- Passes the force of an adjusting screw into the end of a chain-tensioning spring.
- Spring: 63 mm outside, 38 mm bore, with flat ends. It must stay centred on the screw's axis.
- Screw: M16 with a plain end, pushing along the same axis and turning while it is adjusted.
- The screw's tip acts 6 mm behind the plane on which the spring bears.
- Force: 10.5 kN at rest and up to 13.3 kN as the chain moves, at every step of the machine.
- Nothing else holds the part in place.
- 60 a year, in a dusty hall.

Nothing but the spring's force keeps this piece in place, so it needs a locating feature on each side. A 37 mm spigot, 10 mm long with a 1 mm chamfer, enters the 38 mm spring. On the back, a cup 16.5 mm wide and 4 mm deep takes the screw's end and lets it turn.

The flange is 60 mm across and 10 mm thick, which puts the cup's floor 6 mm behind the spring. The spring presses about 6 mm outside the spigot: 13.3 kN x 6 mm round a 37 mm circle bends the flange to about 41 MPa. Under the screw the metal is 16 mm thick.

The screw's end is chamfered down to the root of its thread, which leaves a flat about 13.5 mm across. It bears with 13.3 kN on 143 mm², or 93 MPa, and it rubs there, so I use C45 rather than mild steel. Every face is round, so the seat is turned from a sawn slug in two set-ups.

The model, in FreeCAD:

```python
"""Spring seat."""

import FreeCAD as App
import Part
from FreeCAD import Vector

SEAT_D, SEAT_SPIGOT, SEAT_L, SEAT_CUP, SEAT_CUP_L = 60, 37, 10, 16.5, 4

seat = Part.makeCylinder(SEAT_D / 2, SEAT_L, Vector(0, 0, -SEAT_L))
spigot = Part.makeCylinder(SEAT_SPIGOT / 2, SEAT_L)
part = seat.fuse(spigot).removeSplitter()

top_edges = [e for e in part.Edges if e.CenterOfMass.z > SEAT_L - 0.01]
part = part.makeChamfer(1, top_edges)

cup = Part.makeCylinder(SEAT_CUP / 2, SEAT_CUP_L, Vector(0, 0, -SEAT_L))
part = part.cut(cup)

result = part
Part.show(result)
```
